Two of these plates, face to face, make the joint on site between a leg and the crossbeam of a slab loader; with two legs that is four a machine, 120 a year, in wet dust. About the leg's axis, the lower plate sits on a 260 by 140 mm tube with 12 mm corner radii, and the upper one sits under a crossbeam 180 mm wide, whose 10 mm gussets stand 45 mm either side of the axis and reach 160 mm out along the tube's long direction. The joint passes 10.5 kN down and 3.2 kN m that bends the leg about its long direction; a buffer hit pushes 12 kN along that direction, 66 mm above the joint. The joint must come apart again with ordinary tools.

One plate serves both sides of the joint, so there is a single drawing and the holes always match.

It is S235, 360 × 240 × 15, laser cut with four 22 mm holes for M20 bolts at ±150 and ±90 mm. A hole's centre lies 33 mm from the leg's rounded corner, which leaves room for the weld and a socket. Under the crossbeam the bolts pass 40 mm beside the gussets.

The bending puts 3.2 kN m / (0.18 m × 2) = 8.9 kN on each bolt of the pulled row, and the buffer hit adds 12 kN × 66 mm / (0.3 m × 2) = 1.3 kN, little for an M20. Over the 33 mm to the tube, on a strip 66 mm wide, these 10.2 kN bend the plate with about 136 MPa.

Corners are rounded to 5 mm. The plate is welded on and painted with its tube.

The model, in CadQuery:

```python
"""Leg flange."""

import cadquery as cq

CLEAR = {5: 5.5, 6: 6.6, 8: 9, 10: 11, 12: 13.5, 16: 17.5, 20: 22}  # clearance holes, ISO 273 medium
FLANGE_T = 15
LEG_FLANGE, LEG_FLANGE_HOLES = (360, 240), (150, 90)
SIDES = (-1, 1)


def corners(x, y):
    """The point and its mirror images."""
    return sorted({(a * x, b * y) for a in SIDES for b in SIDES})


def plate(length, width, thickness, holes=None, corner=0):
    """A centred rectangular plate; holes: {diameter: points}."""
    part = cq.Workplane("XY").rect(length, width).extrude(thickness)
    if corner:
        part = part.edges("|Z").fillet(corner)
    for d, points in (holes or {}).items():
        part = part.cut(cq.Workplane("XY").pushPoints(points).circle(d / 2).extrude(thickness))
    return part


result = plate(*LEG_FLANGE, FLANGE_T, {CLEAR[20]: corners(*LEG_FLANGE_HOLES)}, 5)
```
